An operator switches a 630 A breaker with this handle, which must stand 250 N at its tip, insulate the hand and offer at least 25 mm to grip beyond the cover. Measured outward from the pivot, it stands on a 25 x 24 mm pad at 52 mm, with two ribs 3 mm high, 5.9 to 7.5 mm either side of the centre, and an M4 thread in steel on the axis from 42 to 46 mm. It passes a shield opening 25.6 mm wide at the pad and a cover slot 29 x 77 mm whose rim is 59.5 mm out at the middle and curves down to 56 mm at the slot's ends, while it swings 25° each way; the yearly need is 10,000.

The hand must be insulated from the steel below, so the handle is glass-filled, flame-retardant nylon, injection moulded.

It ends 89.5 mm from the pivot, 30 mm beyond the cover's rim at the middle. At 25° about 26 mm stands beyond the rim on the handle's axis, but only 23 mm on the face next to the slot's end, which the hand pushes. To give 25 mm there too, the tip must move out to 92 mm, which raises the screw's load below to 830 N. The root is 25 × 24 mm like the pad. Above it the thickness tapers from 21 to 10.6 mm, and at 25° the handle clears the end of the slot by about 2 mm.

A solid block would sink and warp, so it is hollow from below with outer walls of 2.5 to 4 mm. The pad's ribs stand in the hollow and stop it twisting. A boss in the middle takes an M4 screw from the tip, with its head on 6 mm of plastic. Beside the screw's hole the plastic is uneven: 1.2 mm at the tip, but up to 5.6 mm where the boss joins the broad walls, which may sink there.

At 250 N the handle tilts about its root edge, 12 mm from the screw: 250 × 37.5 / 12 = 780 N, or 89 MPa in an M4. The walls above the root see about 7 MPa.

CAD program (build123d, mm):

```python
"""Handle."""

from build123d import *

CUT = Mode.SUBTRACT
DRAFT = 0.6
HANDLE_ROOT, HANDLE_SEAT, HANDLE_TIP = 52, 58, 89.5


def outline(corners):
    """A face from corners (x, y), or (x, y, radius), in either order."""
    if sum(a[0] * b[1] - a[1] * b[0] for a, b in zip(corners, corners[1:] + corners[:1])) < 0:
        corners = corners[::-1]
    with BuildSketch(mode=Mode.PRIVATE) as sketch:
        Polygon(*[c[:2] for c in corners], align=None)
        for x, y, *radius in corners:
            if radius:
                fillet(sketch.vertices().sort_by_distance((x, y, 0))[0], radius[0])
    return sketch.face()


def rectangle(x0, x1, y0, y1, *radius):
    return outline([(x, y, *radius) for x, y in ((x0, y0), (x1, y0), (x1, y1), (x0, y1))])


def drafted(faces, z0, z1, mode=Mode.ADD, draft=DRAFT):
    """Extrudes faces from z0 to z1, narrowing as they go."""
    solid = extrude(faces, abs(z1 - z0), dir=(0, 0, 1), taper=draft, mode=Mode.PRIVATE)
    add((solid if z1 > z0 else solid.mirror(Plane.XY)).moved(Location((0, 0, z0))), mode=mode)


def block(x0, x1, y0, y1, z0, z1, mode=Mode.ADD, draft=DRAFT):
    drafted(rectangle(x0, x1, y0, y1), z0, z1, mode, draft)


def rounds(points, d, z0, z1, mode=Mode.ADD, draft=DRAFT):
    """Round bosses or holes, d across at z0."""
    with BuildSketch(mode=Mode.PRIVATE) as sketch:
        with Locations(*points):
            Circle(d / 2)
    drafted(sketch.faces(), z0, z1, mode, draft)


shoulder = HANDLE_ROOT + 6.5
with BuildPart() as handle:
    drafted(rectangle(-12.5, 12.5, -12, 12, 1.5), HANDLE_ROOT, shoulder)
    for z, width, thick in ((shoulder, 24.6, 21), (HANDLE_TIP, 23.6, 10.6)):
        with BuildSketch(Plane.XY.offset(z)):
            RectangleRounded(width, thick, 1.5)
    loft()
    fillet(handle.edges().group_by(Axis.Z)[-1], 0.8)
    with BuildPart(mode=CUT):  # hollow round the screw's boss
        for z, width, thick in ((HANDLE_ROOT, 19.8, 16.4), (shoulder, 19.6, 16), (HANDLE_TIP - 2.5, 18.6, 6.4)):
            with BuildSketch(Plane.XY.offset(z)):
                Rectangle(width, thick)
        loft(ruled=True)
        block(-5.8, 5.8, -5.9, 5.9, HANDLE_TIP, HANDLE_ROOT, CUT)
        block(-5.8, 5.8, -9, 9, HANDLE_TIP, shoulder + 6, CUT)
    rounds([(0, 0)], 8.2, HANDLE_TIP, HANDLE_SEAT, CUT)
    rounds([(0, 0)], 4.5, HANDLE_SEAT, HANDLE_ROOT, CUT, 0)

result = handle.part
```
